- Service cap on a robot's forearm cover. Taking it off gives access to the nut of a belt pulley.
- Datum: the cover's flat outer face.
- Opening Ø80, with a recess Ø82.2 and 2.2 mm deep at its edge for an O-ring 79.5 × 1.5.
- Three M3 threads right through the cover's 4 mm wall, on a 94 mm circle, at −15°, 105° and 225°. Behind them the pulley's rim turns, 5.3 mm below the datum.
- The pulley's shaft end, Ø6, turns in the middle and stands 1.6 mm out of the datum.
- Grinding dust and splashes, IP65; light knocks from workpieces.
- No protruding screw heads, which would catch on hoses.
- Quantity: 500 a year.

The cap carries no load, so a moulded ABS shell is enough, and one moulding gives spigot, flange and screw seats together.

A spigot of Ø79.8 enters the opening by 3.5 mm. It centres the cap and carries the O-ring, which is squeezed to 1.2 mm in the recess, 20% of its cord. The seal therefore doesn't depend on how evenly three small screws pull.

The screws themselves lie outside the O-ring, and their threads open into the cover, so water and dust could pass along them. They need a dry sealing coat on their threads, and new ones go in each time the cap has been off. Liquid thread locker won't do here, as it can crack ABS. The screws are M3 × 8 and no longer: their tips end 4.4 mm below the datum, 0.9 mm short of the pulley's rim.

The flange is Ø104, enough to surround the countersunk heads on their 94 mm circle. It is 3.6 mm thick, so the heads sink in flush.

The middle rises to 5 mm and is hollow behind. Its roof is 2.5 mm thick, which puts the inside 2.5 mm above the datum and keeps it 0.9 mm clear of the turning shaft end. The spigot's wall is 2 mm, near the roof's thickness. Its sides have slight draft.

The part in FreeCAD (millimetres):

```python
"""Wrist cap."""

import math
import FreeCAD as App
import Part
from FreeCAD import Vector

CLEAR = {3: 3.4, 4: 4.5, 5: 5.5, 6: 6.6, 8: 9, 10: 11}


def polar(r, angle):
    return r * math.cos(math.radians(angle)), r * math.sin(math.radians(angle))


def ring(pcd, n, start=None):
    """Places on a bolt circle; without a start they straddle the axes."""
    return [polar(pcd / 2, (180 / n if start is None else start) + 360 * k / n) for k in range(n)]


CAP_WALL = 2.5
WRIST_CAP_D, WRIST_CAP_H, WRIST_CAP_SCREWS, COVER_HOLE = 104, 5, ring(94, 3, -15), 80


def turned(profile):
    """Revolves a closed run of (radius, height) about the Z axis."""
    corners = [Vector(r, 0, h) for r, h in profile]
    half = Part.Face(Part.makePolygon(corners + corners[:1]))
    return half.revolve(Vector(0, 0, 0), Vector(0, 0, 1), 360)


def sink(d, depth, wide):
    """Cutter for a 90 degree countersunk hole, with its mouth at the origin."""
    r = d / 2
    return turned([(0, -depth), (r, -depth), (r, r - wide / 2), (wide / 2, 0), (wide / 2, 4), (0, 4)])


CAP_SPIGOT = COVER_HOLE / 2 - 0.1
WRIST_CAP_OUTSIDE = [(0, -3.5), (CAP_SPIGOT - 0.5, -3.5), (CAP_SPIGOT - 0.05, -3), (CAP_SPIGOT, 0), (WRIST_CAP_D / 2, 0), (WRIST_CAP_D / 2 - 0.1, WRIST_CAP_H - 2.5), (WRIST_CAP_D / 2 - 1.4, WRIST_CAP_H - 1.4),
                     (COVER_HOLE / 2 + 2, WRIST_CAP_H - 1.4), (COVER_HOLE / 2 - 4, WRIST_CAP_H), (0, WRIST_CAP_H)]
WRIST_CAP_INSIDE = [(0, -4), (CAP_SPIGOT - 2, -4), (CAP_SPIGOT - 2.2, 1.4), (CAP_SPIGOT - 5, WRIST_CAP_H - CAP_WALL), (0, WRIST_CAP_H - CAP_WALL)]
WRIST_CAP_SINK = sink(CLEAR[3], WRIST_CAP_H, 6.9)

cap = turned(WRIST_CAP_OUTSIDE)
cap = cap.cut(turned(WRIST_CAP_INSIDE))
for x, y in WRIST_CAP_SCREWS:
    cap = cap.cut(WRIST_CAP_SINK.translated(Vector(x, y, WRIST_CAP_H - 1.4)))

result = cap
Part.show(result)
```
